Inside each digit's first segment we need a lever that turns the pull of the drive into torque. Datum: the knuckle pivot, a 3 mm pin; x along it, y to the palm, z up the finger.

The pull arrives at y 6.6, z 4.6, on the middle plane, through a clevis with a 2.1 mm slit and a 2.5 mm pin. It reaches 430 N from the motor, and 1220 N when a straight finger is knocked with 50 N at its tip.

The drive's fixed ear fills x −3.5 to 3.5 round the pivot, up to z 7.1. A coupling link 1.9 mm thick runs up the middle plane, behind y 1.6 up to z 13. The segment is hollow: its walls lie at x 5.6 and y 5.6, joined by a 4.1 mm corner radius, and it is open up to z 24. Toward the palm its foot is cut away in an arch, from x −5 to 5 and up to z 12.2, with 4.8 mm corner radii. Two M1.6 shoulder screws come in through that corner at 45°, at z 14.5 and 20.5. Their 2 mm shanks reach in to 5.4 mm from the finger's axis.

Count: five in a hand, 1,000 a year.

The pull is on the middle plane, but the ear is in the way there, so the lever has to go round it. A side plate 1.9 mm thick sits on the pivot beside the ear. Above the ear, from z 7.7 to 10.6, a bridge 7 mm wide crosses to the middle and carries the lug, also 1.9 mm thick. The lug's 2.53 mm hole turns on the clevis pin.

The motor's torque is at most 430 × 8 = 3.4 N m. The knock meets a straight finger, where the arm is 6.9 mm, and makes 1220 × 6.9 = 8.4 N m. A saddle that fills the corner of the hollow up to z 22.4 passes it to the segment, and about 17.5 mm above the pivot that is 200 N, or 480 N in the knock. The screws' plain shanks take it in 2 mm reamed holes, at 480 / (2 × 3.1) = 77 MPa in shear, so the small threads only clamp. The saddle is 0.02 mm smaller than the hollow, which lets it slide in and still bear on the wall.

In the knock the bridge, about 4.65 × 2.9 mm with moduli of 6.5 mm³ in bending and 9.1 mm³ in twist, sees 1220 × 1.6 / 6.5 = 300 MPa and 1220 × 2.6 / 9.1 = 350 MPa where it leaves the saddle, together about 680 MPa. Annealed steel would yield. With sections this thin I choose 42CrMo4, quenched and tempered to a yield of 900 MPa, milled, reamed and blackened.

The model, in build123d:

```python
"""Crank. A side plate on the pivot, a saddle that is screwed into the segment, and a bridge that brings the lug to the middle of the knuckle."""

import math
from build123d import *

FAR = 120  # a cut that runs right through
TONGUE = 3.5  # half the width of the drive's ear, and of the bridge
FORK = TONGUE + 0.1  # the same with play; the hollow's far wall lies at x = -FORK
SHEET = 1.9  # links and cranks
PIVOT = 3
CRANK_PIN = (6.6, 4.6)  # an 8 mm crank
CRANK_PIN_RUN = 2.53
CRANK_EYE = 2.4
CRANK_X = FORK + 0.1  # the inner face of the crank's side plate
CRANK_HUB, CRANK_ARM, CRANK_END = 3, (-2.6, 2.2), 22.4  # that plate: its radius round the pivot, its back and palm edges, and its top
CRANK_SADDLE, CRANK_PLAY = 1.6, 0.02  # the inner faces of the part that lies in the hollow's corner
CRANK_BRIDGE = [(CRANK_SADDLE, 7.7), (7.3, 7.7), (5.2, 10.6), (CRANK_SADDLE, 10.6)]  # it crosses the knuckle's arch and carries the lug
CRANK_SCREWS, CRANK_SCREW_ANGLE, CRANK_SEAT = (14.5, 20.5), 45, 7.2  # their heights, how far round toward the palm they stand, and the radius at which their heads bear
FITTED = 2
FITTED_SEAT = 2.3
WINDOW = CRANK_X + SHEET  # the hollow's wall beside the side plate
POCKET_PALM, POCKET_CORNER = 5.6, 4.1  # the hollow in a first segment
M1_6 = (1.6, 0.35, 3, 1.1)


def outline(points, radii=()):
    """A polygon; radii are (corner, radius)."""
    with BuildSketch() as shape:
        with BuildLine():
            Polyline(*points, close=True)
        make_face()
        for corner, radius in radii:
            fillet(shape.vertices().sort_by_distance((*points[corner], 0))[0], radius)
    face = shape.face()
    return face if face.normal_at().Z > 0 else -face


def belt(*circles):
    """The outline drawn tight round circles (centre, radius) that are listed counter-clockwise."""
    runs = []
    for (a, ra), (b, rb) in zip(circles, circles[1:] + circles[:1]):
        turn = math.atan2(b[1] - a[1], b[0] - a[0]) - math.acos((ra - rb) / math.dist(a, b))
        out = Vector(math.cos(turn), math.sin(turn))
        runs.append((Vector(*a) + out * ra, Vector(*b) + out * rb))
    edges = []
    for (p, q), (following, _) in zip(runs, runs[1:] + runs[:1]):
        edges += [Edge.make_line(p, q), Edge.make_tangent_arc(q, (q - p).normalized(), following)]
    return Face(Wire(edges))


def box(x, y, z):
    """A block between two values of x, of y and of z."""
    return Solid.make_box(x[1] - x[0], y[1] - y[0], z[1] - z[0], Plane((x[0], y[0], z[0])))


def across(face, x0=-FAR, x1=FAR):
    """An outline in (y, z), drawn along x."""
    return Solid.extrude(Plane.YZ.offset(x0) * face, (x1 - x0, 0, 0))


def upright(face, z0, z1):
    """An outline in (x, y), drawn along z."""
    return Solid.extrude(Plane.XY.offset(z0) * face, (0, 0, z1 - z0))


def on_side(x, point, way=1):
    """A place on a face at x; its z points out of that face."""
    return Location(Plane((x, *point), x_dir=(0, 0, 1), z_dir=(way, 0, 0)))


def crank_screw_places():
    return [Rot(0, 0, CRANK_SCREW_ANGLE) * on_side(CRANK_SEAT, (0, z)) for z in CRANK_SCREWS]


def hollow(back, play=0.0):
    """The hollow of a first segment, from above."""
    side, palm = WINDOW - play, POCKET_PALM - play
    return outline([(-FORK, back), (side, back), (side, palm), (-FORK, palm)], [(k, POCKET_CORNER - play) for k in range(4)])


(back, front), (under, over) = CRANK_ARM, (CRANK_BRIDGE[0][1], CRANK_BRIDGE[-1][1])
arm = outline([(back, 0), (front, 0), (front, under), (POCKET_PALM, under), (POCKET_PALM, CRANK_END), (CRANK_SADDLE, CRANK_END), (CRANK_SADDLE, CRANK_SCREWS[0]), (back, under)], [(2, 1.65)])
lug = belt((CRANK_PIN, CRANK_EYE), ((CRANK_PIN[0] - 1.2, over - 1.5), 1.2))
with BuildPart() as crank:
    add(across(arm.fuse(Face(Wire.make_circle(CRANK_HUB))).clean().face(), CRANK_X, WINDOW))
    add(box((CRANK_SADDLE, WINDOW), (CRANK_SADDLE, POCKET_PALM), (under, CRANK_END)))
    add(upright(hollow(-FAR, CRANK_PLAY), -FAR, FAR), mode=Mode.INTERSECT)
    add(across(outline(CRANK_BRIDGE), -TONGUE, TONGUE))
    add(across(lug, -SHEET / 2, SHEET / 2))
    with Locations(on_side(0, (0, 0))):
        Hole(PIVOT / 2, FAR)
    with Locations(on_side(0, CRANK_PIN)):
        Hole(CRANK_PIN_RUN / 2, FAR)
    with Locations(*crank_screw_places()):
        CounterBoreHole(M1_6[0] / 2, FITTED / 2, FITTED_SEAT, CRANK_SEAT)

result = crank.part
```
